Base of a small scissor lift stage, 220 x 140 mm in plan. Datum: centre of the top face, x lengthwise.

- Bench: M6 holes on a 25 mm grid, screwed from above; arms sweep 1 mm over the face.
- Four pivot lugs at x ±90, y ±44: feet 40 x 10, soles 6 mm below the face, M4 screws from below at ±13 in x, a 3 mm dowel in the middle.
- Two rod supports: soles 56 wide, from x ±82 to the plate's ends, 2 mm below the face; M5 screws from below at x ±100, y ±15.
- Three optical sensors, 10 high, beams at x −2.4, 12.2 and 58, y −9. Each has two M2.5 screws 6.5 mm to the −x side, 8 apart, and must shift ±1 mm from below. Sliders pass 2 mm over the face.
- Two 2 mm cables come in from the +y edge to a P-clip at x 17, y 28. It is 6.4 high, and its M4 screw goes into the plate from above at x 27, y 28.
- Four free M4 threads through the plate at x ±95, y ±32.5.
- Load: 700 N down on each lug at worst.
- Indoors; 120 a year.

The plate is a flat reference with many shallow seats, so I mill it from 12 mm 6061.

The lug slots are 6 mm deep and 10.06 mm wide, which lets a 10 mm foot slide in with little play. A reamed hole in each floor takes the dowel, which fixes the lug lengthwise. The supports' pockets are 2 mm deep, and their inner walls act as stops.

The sensors are taller than the gap under the sliders. An 8.5 mm well leaves them 1.5 mm proud, with 0.5 mm to spare. Its floor is 3.5 mm thick, and slots through it from below give the ±1 mm of setting.

A 7 mm wide groove, 6.5 mm deep, takes the cables under the arms to a bay for their clip. Three counterbored holes along the edge hold cable ties.

Six bench holes lie at y ±50 on a 50 mm pitch. Their 6.5 mm counterbores sink a 6 mm screw head below the sweeping arms.

The model, in FreeCAD:

```python
"""Base plate. Its underside lies on z = 0, so the brief's datum, the centre of the top face, is at z = 12."""

import math
import FreeCAD as App
import Part
from FreeCAD import Vector

TRAVEL = 110
ARM_L = 82  # between the end holes
TIER_LOW = 24
TIER_HIGH = TIER_LOW + TRAVEL / 2
OUTER_X = 90  # the fixed pivots
LEAD_IN = 0.3
EDGE = 0.5
PLATE_L, PLATE_W, PLATE_T, PLATE_R = 220, 140, 12, 2
GRID = 50  # two pitches of a 25 mm optical breadboard
END_HOLE = (95, 32.5)
BENCH_HOLES = [(0, GRID), (GRID, GRID)]  # for M6 bench screws
CLEAR = {2.5: 2.9, 3: 3.4, 4: 4.5, 5: 5.5, 6: 6.6}  # ISO 273 medium
CBORE = {2.5: 5, 4: 8, 5: 11, 6: 11}
BENCH_SINK, LUG_SINK, SUPPORT_SINK = 6.5, 4.1, 5.7
SLOT_DEPTH, SLOT_PLAY = 6, 0.06
POCKET_DEPTH, POCKET_R = 2, 2.8  # a rod support is let into its plate, and stops on the pocket's inner wall
WELL_DEPTH, WELL_R = 8.5, 3.5  # sinks the sensors below the sliders
WELL_X, WELL_Y = (-17, 66), (-19, 20)
BAY_X, BAY_Y, BAY_DEPTH = (10, 34), (12, 36), 6.5  # holds the cables' clip
GROOVE_END, GROOVE_W = 58, 7  # takes the cables from the base's edge under the arms
EDGE_RUN_Y, BASE_TIE_X, TIE_SINK = 64.5, (103, 74, 32), 9  # three ties hold the cables along the base's edge
ARM_T = 10
INNER_Y = 39  # inner face of the lugs
LUG_SCREW = 13
LUG_FOOT = PLATE_L - 2 * OUTER_X
DOWEL_D = 3
DOWEL_L = 8
DOWEL_IN = 4.5
DOWEL_PLAY = 0.01
DOWEL_OUT = DOWEL_L - DOWEL_IN
DOWEL_HOLE = DOWEL_OUT + 0.5
DOWEL_DRILL, DOWEL_AIR = 2.8, 0.6  # the drilled hole runs on beyond the reamer
SUPPORT_X = 91
SUPPORT_W = 56
SUPPORT_T = 9
FOOT_L = PLATE_L / 2 - SUPPORT_X
SUPPORT_SCREW = (100, 15)
SLIDER_T = 15
FLOOR_Z = PLATE_T - WELL_DEPTH
FLAG_T = 1
FLAG_W = 19
BLADE_FROM = 2.5
BLADE_L = 6.5
SENSOR_T = 6
SENSOR_FOOT = (7, 3)
SENSOR_PITCH = 8
SENSOR_Y = -(FLAG_W - FLAG_T) / 2
FOOT_AT = -(SENSOR_T + SENSOR_FOOT[0]) / 2  # its screws, from the beam
SET_TRAVEL = 2
SET_SINK = 2
SET_RECESS = 6.5
CLIP_AT = (17, 28)
CLIP_REACH = 10


def inner_x(tier):
    """Where the sliding pivots stand when a cross is so high."""
    return OUTER_X - math.sqrt(ARM_L**2 - tier**2)


def quarters(points):
    """The points mirrored about both centre lines."""
    return sorted({(a * x + 0.0, b * y + 0.0) for x, y in points for a in (1, -1) for b in (1, -1)})


BASE_LUG_Y = INNER_Y + ARM_T / 2
BEAMS = {"low": inner_x(TIER_LOW) - SLIDER_T / 2 - BLADE_L, "home": inner_x((TIER_LOW + TIER_HIGH) / 2) - SLIDER_T / 2 - BLADE_L, "high": inner_x(TIER_HIGH) - SLIDER_T / 2 - BLADE_FROM}
SENSOR_SCREWS = [(x + FOOT_AT, SENSOR_Y + side * SENSOR_PITCH / 2) for x in BEAMS.values() for side in (-1, 1)]
BASE_TIES = [(x, EDGE_RUN_Y) for x in BASE_TIE_X]
CLIP_SCREW = (CLIP_AT[0] + CLIP_REACH, CLIP_AT[1])


def lug_screws(lug_y):
    return quarters([(OUTER_X + k * LUG_SCREW, lug_y) for k in (-1, 1)])


def rounded(xs, ys, r, z=0):
    """Wire of a rectangle with round corners, from its limits in x and y."""
    (x0, x1), (y0, y1) = xs, ys
    k = r * (1 - math.sqrt(0.5))
    return Part.Wire([
        Part.LineSegment(Vector(x0 + r, y0, z), Vector(x1 - r, y0, z)).toShape(),
        Part.Arc(Vector(x1 - r, y0, z), Vector(x1 - k, y0 + k, z), Vector(x1, y0 + r, z)).toShape(),
        Part.LineSegment(Vector(x1, y0 + r, z), Vector(x1, y1 - r, z)).toShape(),
        Part.Arc(Vector(x1, y1 - r, z), Vector(x1 - k, y1 - k, z), Vector(x1 - r, y1, z)).toShape(),
        Part.LineSegment(Vector(x1 - r, y1, z), Vector(x0 + r, y1, z)).toShape(),
        Part.Arc(Vector(x0 + r, y1, z), Vector(x0 + k, y1 - k, z), Vector(x0, y1 - r, z)).toShape(),
        Part.LineSegment(Vector(x0, y1 - r, z), Vector(x0, y0 + r, z)).toShape(),
        Part.Arc(Vector(x0, y0 + r, z), Vector(x0 + k, y0 + k, z), Vector(x0 + r, y0, z)).toShape(),
    ])


def slot(length, width, z=0):
    """Wire of a slot along x, centred on the origin; the length is between the centres of its ends."""
    x, r = length / 2, width / 2
    return Part.Wire([
        Part.LineSegment(Vector(-x, -r, z), Vector(x, -r, z)).toShape(),
        Part.Arc(Vector(x, -r, z), Vector(x + r, 0, z), Vector(x, r, z)).toShape(),
        Part.LineSegment(Vector(x, r, z), Vector(-x, r, z)).toShape(),
        Part.Arc(Vector(-x, r, z), Vector(-x - r, 0, z), Vector(-x, -r, z)).toShape(),
    ])


def bores(points, d, depth):
    """Cutters for round holes that run up from z = 0."""
    return [Part.makeCylinder(d / 2, depth, Vector(x, y, 0)) for x, y in points]


def turned(profile):
    """A solid of revolution about z from (radius, z) corners."""
    points = [Vector(r, 0, z) for r, z in profile]
    face = Part.Face(Part.makePolygon(points + points[:1]))
    return face.revolve(Vector(0, 0, 0), Vector(0, 0, 1), 360)


def dowel_hole(d, depth):
    """Cutter for a blind reamed hole that runs down from z = 0."""
    return turned([(0, 0), (d / 2 + LEAD_IN, 0), (d / 2, -LEAD_IN), (d / 2, -depth), (DOWEL_DRILL / 2, -depth), (DOWEL_DRILL / 2, -depth - DOWEL_AIR), (0, -depth - DOWEL_AIR)])


def recess(outline, depth):
    """Cutter for a pocket that runs down from z = 0, with a lead-in round its rim."""
    neck = outline(0, -LEAD_IN)
    rim = outline(LEAD_IN, 0)
    lead_in = Part.makeLoft([neck, rim], True, True)
    return Part.Face(neck).extrude(Vector(0, 0, LEAD_IN - depth)).fuse(lead_in)


def slot_outline(grow, z):
    """A lug's slot, about its mouth in the plate's end."""
    return slot(2 * LUG_FOOT, ARM_T + SLOT_PLAY + 2 * grow, z)


def pocket_outline(grow, z):
    """A rod support's pocket, about its mouth in the plate's end."""
    x = FOOT_L + SUPPORT_T + grow
    y = (SUPPORT_W + SLOT_PLAY) / 2 + grow
    return rounded((-x, x), (-y, y), POCKET_R + grow, z)


def plate(lug_y):
    """The blank with the seats and screw holes of the lugs and rod supports. The underside lies on z = 0; the lugs' slots and the supports' pockets open upward."""
    outline = rounded((-PLATE_L / 2, PLATE_L / 2), (-PLATE_W / 2, PLATE_W / 2), PLATE_R)
    body = Part.Face(outline).extrude(Vector(0, 0, PLATE_T))
    rims = [e for e in body.Edges if abs(e.CenterOfMass.z - PLATE_T / 2) > 1]
    body = body.makeChamfer(EDGE, rims)
    for outline, y, depth in ((slot_outline, lug_y, SLOT_DEPTH), (pocket_outline, 0, POCKET_DEPTH)):
        cutter = recess(outline, depth)
        body = body.cut([cutter.translated(Vector(*point, PLATE_T)) for point in quarters([(PLATE_L / 2, y)])])
    cutter = dowel_hole(DOWEL_D + DOWEL_PLAY, DOWEL_HOLE)
    body = body.cut([cutter.translated(Vector(*point, PLATE_T - SLOT_DEPTH)) for point in quarters([(OUTER_X, lug_y)])])
    for points, size, sink in ((lug_screws(lug_y), 4, LUG_SINK), (quarters([SUPPORT_SCREW]), 5, SUPPORT_SINK)):
        body = body.cut(bores(points, CLEAR[size], PLATE_T))
        body = body.cut(bores(points, CBORE[size], sink))
    return body


def well_outline():
    return Part.Face(rounded(WELL_X, WELL_Y, WELL_R))


def bay_outline():
    return Part.Face(rounded(BAY_X, BAY_Y, WELL_R))


def groove_outline():
    face = Part.Face(slot(GROOVE_END - CLIP_AT[1], GROOVE_W))
    face = face.rotated(Vector(0, 0, 0), Vector(0, 0, 1), 90)
    return face.translated(Vector(CLIP_AT[0], (CLIP_AT[1] + GROOVE_END) / 2, 0))


body = plate(BASE_LUG_Y)
for outline, depth in ((well_outline(), WELL_DEPTH), (bay_outline(), BAY_DEPTH), (groove_outline(), BAY_DEPTH)):
    cutter = outline.extrude(Vector(0, 0, depth))
    body = body.cut(cutter.translated(Vector(0, 0, PLATE_T - depth)))
for width, depth in ((CLEAR[2.5], FLOOR_Z), (SET_RECESS, SET_SINK)):
    cutter = Part.Face(slot(SET_TRAVEL, width)).extrude(Vector(0, 0, depth))
    body = body.cut([cutter.translated(Vector(x, y, 0)) for x, y in SENSOR_SCREWS])
body = body.cut(bores(quarters(BENCH_HOLES), CLEAR[6], PLATE_T))
body = body.cut([Part.makeCylinder(CBORE[6] / 2, BENCH_SINK, Vector(x, y, PLATE_T - BENCH_SINK)) for x, y in quarters(BENCH_HOLES)])
body = body.cut(bores(BASE_TIES, CLEAR[4], PLATE_T))
body = body.cut(bores(BASE_TIES, CBORE[4], TIE_SINK))
body = body.cut(bores(quarters([END_HOLE]) + [CLIP_SCREW], 4, PLATE_T))

result = body.removeSplitter()
Part.show(result)
```
